A 30 kV lead follows a needle carriage that sweeps at up to 100 mm/s, and this part holds the lead's clip away from the earthed slide. From the carriage's middle, x sideways and y along the travel, the carriage ends at x 36 mm and the slide at x 40; a groove in the carriage's top, 16.1 mm wide about y 0 and 2 mm deep, has an M4 thread at x 24 and is filled by a post up to x 11. The clip must hold the lead at x 64, y 24, and is fixed by an M4 screw 9 mm nearer the carriage; the lead pulls with a few newtons, the air holds solvent vapour at up to 50 °C, and 50 a year are required.

The part must insulate and mustn't turn on its single screw. A flat piece of 6 mm acetal sheet, milled to its outline, does both. Its stem is 15.7 mm wide and lies in the 16.1 mm groove, so the groove's walls hold it square.

The stem starts at x 12, 1 mm clear of the post, and runs out to x 68. There a tab, 20 mm wide, turns along the travel to y 31 and carries the clip. The lead then hangs 24 mm outside the slide's edge.

A 4.5 mm hole at x 24 takes the fixing screw. The clip's screw goes into an M4 thread tapped through the full 6 mm at (55, 24), so no nut is needed below. All corners have a 3 mm radius, so a cutter of up to 6 mm can mill the inner one, and no sharp notch is left there to start a crack.

The solvent vapour decides the material. Acrylic, cut by laser, would give the same shape, but it crazes there, first at the laser-cut edges and in the thread, and if the part breaks, the 30 kV lead can fall on the earthed slide. Acetal insulates too, and withstands the common solvents far better.

The model, in build123d:

```python
"""Outrigger. Lies in the post's seat, and holds the high-voltage lead clear of the earthed slide. Milled from acetal sheet, as acrylic crazes in solvent vapour."""

from build123d import *

X, Y, Z = Vector(1, 0, 0), Vector(0, 1, 0), Vector(0, 0, 1)
CUT = Mode.SUBTRACT
ON_BASE = (Align.CENTER, Align.CENTER, Align.MIN)
PITCH = {3: 0.5, 4: 0.7, 5: 0.8, 6: 1, 8: 1.25, 12: 1.75}
CLEAR = {3: 3.4, 4: 4.5, 5: 5.5, 6: 6.6, 8: 9}


def hole(kind, start, along, d, depth, **more):
    """A hole of kind drill, tap, ream, bore or seat (flat-bottomed). more: through, pitch, sink."""
    if kind in ("ream", "bore"):
        more["sink"] = d + 0.6  # lead-in
    if kind == "tap":
        more["pitch"] = more.get("pitch") or PITCH[d]
    return dict(kind=kind, at=Vector(start), along=Vector(along), d=d, depth=depth, **more)


ROD_X = 24
LEAD_CLIP_SCREW = 9
OUTRIGGER_X, OUTRIGGER_T, OUTRIGGER_TAB, MOVING_CLIP = (12, 68), 6, (20, 31), (64, 24)  # from the carriage's middle
OUTRIGGER_HOLES = [hole("tap", (MOVING_CLIP[0] - LEAD_CLIP_SCREW, MOVING_CLIP[1], OUTRIGGER_T), -Z, 4, OUTRIGGER_T, through=True)]
TONGUE_T = 16


def at(point, z=Z, x=None):
    """The place at a point whose z axis looks along z."""
    return Plane(point, x_dir=x or (X if abs(z.X) < 0.9 else Y), z_dir=z).location


def pilot(h):
    """Diameter and full depth of the drill that goes before a tap or reamer."""
    if h["kind"] == "tap":
        return round((h["d"] - h["pitch"]) * 10 + 0.01) / 10, h["depth"] + 3 * h["pitch"]
    if h["kind"] == "ream":
        return round(h["d"] - 0.2, 1), h["depth"] + 1
    return h["d"], h["depth"]


def cut_holes(holes):
    for h in holes:
        with Locations(at(h["at"], -h["along"])):
            with Locations((0, 0, -h["depth"])):
                Cylinder(h["d"] / 2, h["depth"], align=ON_BASE, mode=CUT)
            if "sink" in h:
                with Locations((0, 0, (h["d"] - h["sink"]) / 2)):
                    Cone(h["d"] / 2, h["sink"] / 2, (h["sink"] - h["d"]) / 2, align=ON_BASE, mode=CUT)
            if h["kind"] in ("drill", "tap", "ream") and not h.get("through"):
                d, depth = pilot(h)
                with Locations((0, 0, -depth)):
                    Cylinder(d / 2, depth, align=ON_BASE, mode=CUT)
                with Locations((0, 0, -depth - 0.3 * d)):
                    Cone(0, d / 2, 0.3 * d, align=ON_BASE, mode=CUT)


def circles(d, points):
    """Holes in the sketch that is being drawn."""
    with Locations(*points):
        Circle(d / 2, mode=CUT)


with BuildPart() as outrigger:
    with BuildSketch() as outline:
        with Locations((OUTRIGGER_X[1], 0)):
            Rectangle(OUTRIGGER_X[1] - OUTRIGGER_X[0], TONGUE_T - 0.3, align=(Align.MAX, Align.CENTER))
            Rectangle(*OUTRIGGER_TAB, align=(Align.MAX, Align.MIN))
        fillet(outline.vertices(), 3)
        circles(CLEAR[4], [(ROD_X, 0)])
    extrude(amount=OUTRIGGER_T)
    cut_holes(OUTRIGGER_HOLES)

result = outrigger.part
```
